Design the main shell of a 1 inch water ball valve, 200,000 a year, for 25 bar and a 37.5 bar test. From the ball's centre, x runs along the pipe and z up the stem. A 34 mm ball sits at the centre; a seat, 28 mm across, rests its heel at x = 14. A G1 pipe enters at the +x end, within 37 mm, with 13 mm of thread or more; that end takes a 38 mm spanner. A cap with an M39 x 1.5 male thread bottoms at x = -17 and reaches x = -8.5. The 9.94 mm stem carries a 13 mm collar, a 0.8 mm washer whose top is at z = 19, a 1.5 mm O-ring at z = 20 to 22 in a 7.6 mm groove, and packing, 12.6 mm across, at z = 22.7 to 24.9. An M14 x 1 gland nut with a 12.5 mm nose follows. The lever's tab, 15.5 mm wide, inner face 11 mm from the stem's axis and lower edge at z = 25.5, must stop at bearings of 225 and 135 degrees with 520 N.

The shell needs deep hollows at both ends, a side neck and two stops. I hot forge it in brass CW617N with dies closing along the pipe, which hollows both ends. Band and barrel get 1.5 degrees of draft. The waist, with its four short ribs, is an undercut to those dies and is cut afterwards.

The nickel goes on before chamber and neck are machined, so the sealing faces stay true. The seat pocket and the face that the cap bottoms on are cut in one chucking, because their distance sets the seat's squeeze.

Round the chamber, the wall is thinnest just inside the cap thread's mouth, 1.9 mm: 3.75 x 19.5/1.9 = 38 MPa at test pressure.

In the neck, a 10 mm bore squeezes the O-ring by 20 %, after a 30 degree lead-in. The packing has a plain box 3 mm deep, and an undercut above it takes the tap's lead. Two lugs beside the neck are notched so that the tab's edges land flat. Eight flats, 38 mm at the root, take the spanner.

CAD program (FreeCAD, mm):

```python
"""Body."""

import FreeCAD as App
import Part
from FreeCAD import Vector
from math import cos, radians, sin, tan

PORT_D = 33.249
PORT_CORE = 30.4
END_X = 33
PORT_THREAD = 15
PORT_DEPTH = 17.5  # with the thread's run-out
PORT_MOUTH = 34.4
FLATS, FLAT_COUNT, CORNER_R = 38, 8, 2
END_FACE_D, END_BEVEL = 37, 30
FLAT_DRAFT = 1  # slight, so that a spanner grips the whole flat
BORE = 21
SEAT_D = 28
SEAT_X = 14  # floor of each seat pocket
POCKET_X = 11.5  # mouth of each seat pocket
BREAK = 0.3  # on hidden edges
JOINT_X, BAND_D = -17, 42.8
SKIN_DRAFT = 1.5  # of band and barrel, each way from the neck
STEP_X, STEP_L, BLEND = -5.7, 1.4, 1
BARREL_END, BARREL_D = 12, 41.2
WAIST_X, WAIST_END, WAIST_D, FLATS_X = 13, 17, 36.4, 20
RIB_D, RIB_ANGLE, RIB_COUNT = 37.8, 25, 4
RIB_FLANK_R = 5  # waist and ribs are cut, since the dies part across the pipe to hollow both ends
NECK_D, NECK_Z, NECK_BLEND = 17.5, 31, 2
PAD_R, PAD_Z, PAD_SLOPE, PAD_SPREAD = 12.3, 16, 20, 3  # the band runs on round the neck's foot
LUG_W, LUG_Y, LUG_R, LUG_DRAFT = 6, 15, 0.7, 3
LUG_Z, LUG_TOP, LUG_SLOPE = 23.7, 29.2, 6
NOTCH_ROOM = 0.8  # behind the stop tab, whose edge lands flat in a notch of the lug
CHAMBER_D = 37.6
JOINT_D = 39
JOINT_THREAD = 9.5
SPOT_D, SPOT_Z = 13.5, 19  # seat of the thrust washer
RING_LEAD = 0.75  # lead-in for the O-ring, at 30 degrees
BOX_D, BOX_Z, BOX_LEAD = 12.6, 22.7, 0.15  # plain stuffing box, smaller than the thread's core
GLAND_D = 14
GLAND_TAPPED = 3.5
UNDERCUT_D, UNDERCUT_W = 14.2, 1.8  # takes the tap's lead, and the gland's thread as it is drawn up
STEM_D = 10
TAB_ANGLE = 225
TAB_W = 15.5
TAB_AT = 11
LEAN = tan(radians(SKIN_DRAFT))
AXIS_Z = BAND_D / 2 + (STEP_X - JOINT_X) * LEAN  # the band's largest radius
UNDERCUT_Z = NECK_Z - GLAND_TAPPED - UNDERCUT_W
CORNERS_R = FLATS / 2 / cos(radians(180 / FLAT_COUNT))


def polar(radius, angle):
    return radius * cos(radians(angle)), radius * sin(radians(angle))


def turn(points, corner=None):
    """A solid turned about X from (x, radius) points, with a BLEND at the corner of that index."""
    points = [Vector(x, r, 0) for x, r in points]
    if corner is None:
        outline = Part.makePolygon([*points, points[0]])
    else:
        at = points[corner]
        back = (points[corner - 1] - at).normalize()
        ahead = (points[corner + 1] - at).normalize()
        half = back.getAngle(ahead) / 2
        start = at + back * (BLEND / tan(half))
        end = at + ahead * (BLEND / tan(half))
        middle = at + (back + ahead).normalize() * (BLEND / sin(half) - BLEND)
        lines = Part.makePolygon([end, *points[corner + 1:], *points[:corner], start])
        outline = Part.Wire([Part.Arc(start, middle, end).toShape(), *lines.Edges])
    return Part.Face(outline).revolve(Vector(0, 0, 0), Vector(1, 0, 0), 360)


def make_tapered(first, last):
    """A flat-sided solid between two outlines with the same number of corners."""
    loops = [first, last]
    loops += [[first[i - 1], first[i], last[i], last[i - 1]] for i in range(len(first))]
    faces = [Part.Face(Part.makePolygon([*loop, loop[0]])) for loop in loops]
    return Part.Solid(Part.Shell(faces))


def port(side):
    """(x, radius) of a port's wall, from the passage out to its mouth."""
    lead = (PORT_MOUTH - PORT_D) / 2
    wall = [(END_X - PORT_DEPTH, BORE), (END_X - PORT_DEPTH, PORT_CORE), (END_X - PORT_THREAD, PORT_CORE),
            (END_X - PORT_THREAD, PORT_D), (END_X - lead, PORT_D), (END_X, PORT_MOUTH)]
    return [(side * x, d / 2) for x, d in wall]


def end_bevel(side):
    """(x, radius) of the ring that is turned off the corners of a spanner end."""
    out = BAND_D / 2
    back = (out - END_FACE_D / 2) * tan(radians(END_BEVEL))
    return [(side * END_X, END_FACE_D / 2), (side * (END_X - back), out), (side * END_X, out)]


def make_flats(root, start, end):
    """A spanner end between two places along X. It measures FLATS at root, and narrows away from the ball."""
    flats = Part.makeCylinder(BAND_D / 2, end - start, Vector(start, 0, 0), Vector(1, 0, 0))
    room = Part.makeBox(2 * FLATS, 2 * FLATS, FLATS, Vector(root - FLATS, -FLATS, FLATS / 2))
    room = room.rotated(Vector(root, 0, FLATS / 2), Vector(0, 1, 0), FLAT_DRAFT)
    for i in range(FLAT_COUNT):
        flats = flats.cut(room.rotated(Vector(0, 0, 0), Vector(1, 0, 0), (i + 0.5) * 360 / FLAT_COUNT))
    return flats.makeFillet(CORNER_R, [e for e in flats.Edges if e.BoundBox.XLength > 1])


def make_lug():
    outlines = []
    for x in (0, LUG_W / 2):
        inset = x * tan(radians(LUG_DRAFT))
        near, far, bottom = -inset, inset - LUG_Y, LUG_Z + inset
        top = LUG_TOP - inset / cos(radians(LUG_SLOPE))  # at the full LUG_Y
        slope = tan(radians(LUG_SLOPE))
        outlines.append([Vector(x, near, bottom), Vector(x, near, top + (near + LUG_Y) * slope),
                         Vector(x, far, top + (far + LUG_Y) * slope), Vector(x, far, bottom)])
    half = make_tapered(*outlines)
    half = half.makeFillet(LUG_R, [e for e in half.Edges if e.CenterOfMass.x > 1 and e.CenterOfMass.y < -1])
    lug = half.fuse(half.mirror(Vector(0, 0, 0), Vector(1, 0, 0))).removeSplitter()

    # notch for the stop tab
    notch = Part.makeBox(TAB_AT, TAB_W, NECK_Z, Vector(TAB_AT - NOTCH_ROOM, -TAB_W / 2, 0))
    notch = notch.makeFillet(LUG_R, [e for e in notch.Edges if e.BoundBox.ZLength > 1])
    return lug.cut(notch.rotated(Vector(0, 0, 0), Vector(0, 0, 1), TAB_ANGLE))


def make_body_skin(stock=0):
    """The body's forged outside, with stock on its three end faces."""
    step = (STEP_X + STEP_L, BARREL_D / 2 + (BARREL_END - STEP_X - STEP_L) * LEAN)
    section = [(STEP_X, AXIS_Z), step, (WAIST_X, BARREL_D / 2 - (WAIST_X - BARREL_END) * LEAN),
               (WAIST_X, AXIS_Z + 1), (STEP_X, AXIS_Z + 1)]
    spread = PAD_R * (1 + tan(radians(PAD_SPREAD)))
    height = LUG_Z - PAD_Z
    shrink = height * tan(radians(PAD_SLOPE))
    pad_front = Part.makeCone(PAD_R, PAD_R - shrink, height, Vector(0, 0, PAD_Z), Vector(0, 0, 1), 180)
    pad_front = pad_front.rotated(Vector(0, 0, 0), Vector(0, 0, 1), -90)
    pad_back = make_tapered(*[
        [Vector(0, PAD_R - inset, z), Vector(-PAD_R, spread - inset, z),
         Vector(-PAD_R, inset - spread, z), Vector(0, inset - PAD_R, z)]
        for z, inset in ((PAD_Z, 0), (LUG_Z, shrink))
    ])
    pad = pad_front.fuse(pad_back).removeSplitter()
    barrel_room = turn(section, corner=1).cut(pad)

    lug = make_lug()
    crest = BAND_D / 2 - JOINT_X * LEAN
    neck = Part.makeCylinder(NECK_D / 2, NECK_Z + stock)
    skin = turn([(JOINT_X - stock, 0), (WAIST_X, 0), (WAIST_X, crest - WAIST_X * LEAN), (0, crest),
                 (JOINT_X - stock, BAND_D / 2 - stock * LEAN)])
    skin = skin.fuse(neck)
    foot = App.BoundBox(-NECK_D, -NECK_D, 0, NECK_D, NECK_D, NECK_Z - 1)
    skin = skin.makeFillet(NECK_BLEND, [e for e in skin.Edges if foot.isInside(e.BoundBox)])
    skin = skin.cut(barrel_room)
    other_lug = lug.mirror(Vector(0, 0, 0), Vector(0, 1, 0))
    flats = make_flats(FLATS_X, BARREL_END, END_X + stock)
    return skin.fuse(lug).fuse(other_lug).fuse(flats).removeSplitter()


def waist():
    """(x, radius) of the turned waist, from the flats to the barrel."""
    return [(FLATS_X, CORNERS_R), (WAIST_END, RIB_D / 2), (WAIST_X, RIB_D / 2), (BARREL_END, BARREL_D / 2), (BARREL_END - BLEND, BARREL_D / 2 + BLEND * LEAN)]


cone = (CHAMBER_D - SEAT_D) / 2
body = make_body_skin()

groove = turn([*waist(), (BARREL_END, BAND_D / 2)], corner=3)
body = body.cut(groove).removeSplitter()

# panels between the ribs
first, last = RIB_ANGLE / 2, 360 / RIB_COUNT - RIB_ANGLE / 2
middle = (first + last) / 2
inner, outer = WAIST_D / 2, WAIST_D / 2 + 2 * RIB_FLANK_R


def on_panel(radius, angle):
    return Vector(WAIST_X, *polar(radius, angle))


last_flank = on_panel(inner + RIB_FLANK_R, last) + Vector(0, *polar(RIB_FLANK_R, last + 90))
first_flank = on_panel(inner + RIB_FLANK_R, first) + Vector(0, *polar(RIB_FLANK_R, first - 90))
panel_arcs = [
    Part.Arc(on_panel(inner, first), on_panel(inner, middle), on_panel(inner, last)),
    Part.Arc(on_panel(inner, last), last_flank, on_panel(outer, last)),
    Part.Arc(on_panel(outer, last), on_panel(outer, middle), on_panel(outer, first)),
    Part.Arc(on_panel(outer, first), first_flank, on_panel(inner, first)),
]
panel = Part.Face(Part.Wire([arc.toShape() for arc in panel_arcs])).extrude(Vector(WAIST_END - WAIST_X, 0, 0))
for i in range(RIB_COUNT):
    body = body.cut(panel.rotated(Vector(0, 0, 0), Vector(1, 0, 0), i * 360 / RIB_COUNT))

passage = turn([
    (JOINT_X, 0), (JOINT_X, JOINT_D / 2 + BREAK), (JOINT_X + BREAK, JOINT_D / 2), (JOINT_X + JOINT_THREAD, JOINT_D / 2),
    (JOINT_X + JOINT_THREAD, CHAMBER_D / 2), (POCKET_X - cone, CHAMBER_D / 2), (POCKET_X, SEAT_D / 2), (SEAT_X, SEAT_D / 2),
    (SEAT_X, BORE / 2), *port(1), (END_X, 0)])
bevel = turn(end_bevel(1))
body = body.cut(passage).cut(bevel)

stem_wall = [
    (0, 0), (SPOT_D / 2, 0), (SPOT_D / 2, SPOT_Z), (STEM_D / 2 + RING_LEAD * tan(radians(30)), SPOT_Z), (STEM_D / 2, SPOT_Z + RING_LEAD),
    (STEM_D / 2, BOX_Z), (BOX_D / 2, BOX_Z), (BOX_D / 2, UNDERCUT_Z - BOX_LEAD), (BOX_D / 2 + BOX_LEAD, UNDERCUT_Z),
    (UNDERCUT_D / 2, UNDERCUT_Z), (UNDERCUT_D / 2, NECK_Z - GLAND_TAPPED), (GLAND_D / 2, NECK_Z - GLAND_TAPPED),
    (GLAND_D / 2, NECK_Z), (0, NECK_Z), (0, 0)]
stem_bore = Part.Face(Part.makePolygon([Vector(r, 0, z) for r, z in stem_wall]))
stem_bore = stem_bore.revolve(Vector(0, 0, 0), Vector(0, 0, 1), 360)
body = body.cut(stem_bore).removeSplitter()

result = body
Part.show(result)
```
